- Job: a raised seat round the battery opening in a robot's hull lid, so that the hatch seals above standing water.
- Datum: the battery's centre, on top of the lid.
- Battery: 300 mm along the robot, 360 mm across; lifted straight out by hand.
- Lid: 4 mm mild steel, with an opening of 320 × 380 mm.
- Lid-screw seals stand 207.5 mm from the centre on both sides and 179.5 mm ahead of it; stay inside them.
- Hatch: 4 mm steel sheet on a 2.5 mm foam gasket. Steel washers, 12 mm across and 1.6 mm thick, round its M6 screws stop the squeeze. A 1 mm seal lies under each screw head.
- Environment: spray and dirty water on top, dry electrics below.
- Quantity: 120 a year.

Water will lie on the lid, so the hatch needs a seat above it, stiff enough to squeeze foam evenly. A flat ring, laser-cut from 10 mm mild steel, gives that height, stiffens the thin lid and welds to it directly.

The inside is 308 × 368 mm, 4 mm clear of the battery all round. It overhangs the lid's opening by 6 mm, which makes a corner for a continuous weld from below, away from the gasket face.

The ring is 22 mm wide. A 12 mm washer leaves nearly 5 mm on each side of it for foam. The outside, 352 × 412 mm, just clears the neighbouring screws.

Ten M6 threads, at most 150 mm apart, hold the hatch down. An M6 × 16 screw enters 9.4 mm, so it does not touch the lid below.

The model, in CadQuery:

```python
"""Coaming. It is welded all round from below; it stiffens the lid, and lifts the hatch's gasket out of standing water.

The origin is on top of the lid, 316 behind the battery's centre; the robot's front is toward -x.
"""

import cadquery as cq

SIDES = (-1, 1)
BATTERY_X = -316
BATTERY_WAY = (308, 368)
COAMING_W = 22
COAMING_T = 10
COAMING_SCREWS = [(BATTERY_X + u * (BATTERY_WAY[0] + COAMING_W) / 2, v * 65) for u in SIDES for v in SIDES] + [(BATTERY_X + x, v * (BATTERY_WAY[1] + COAMING_W) / 2) for x in (-150, 0, 150) for v in SIDES]


def battery_way(margin):
    """The opening that the battery passes, grown by a margin."""
    return (
        cq.Sketch()
        .push([(BATTERY_X, 0)])
        .rect(BATTERY_WAY[0] + 2 * margin, BATTERY_WAY[1] + 2 * margin)
        .reset()
        .vertices()
        .fillet(6 + margin / 2)
        .reset()
    )


coaming = (
    cq.Workplane("XY")
    .placeSketch(battery_way(COAMING_W))
    .extrude(COAMING_T)
    .cut(cq.Workplane("XY").placeSketch(battery_way(0)).extrude(COAMING_T))
    .faces(">Z")
    .workplane(origin=(0, 0, 0))
    .pushPoints(COAMING_SCREWS)
    .hole(6)
)

result = coaming
```
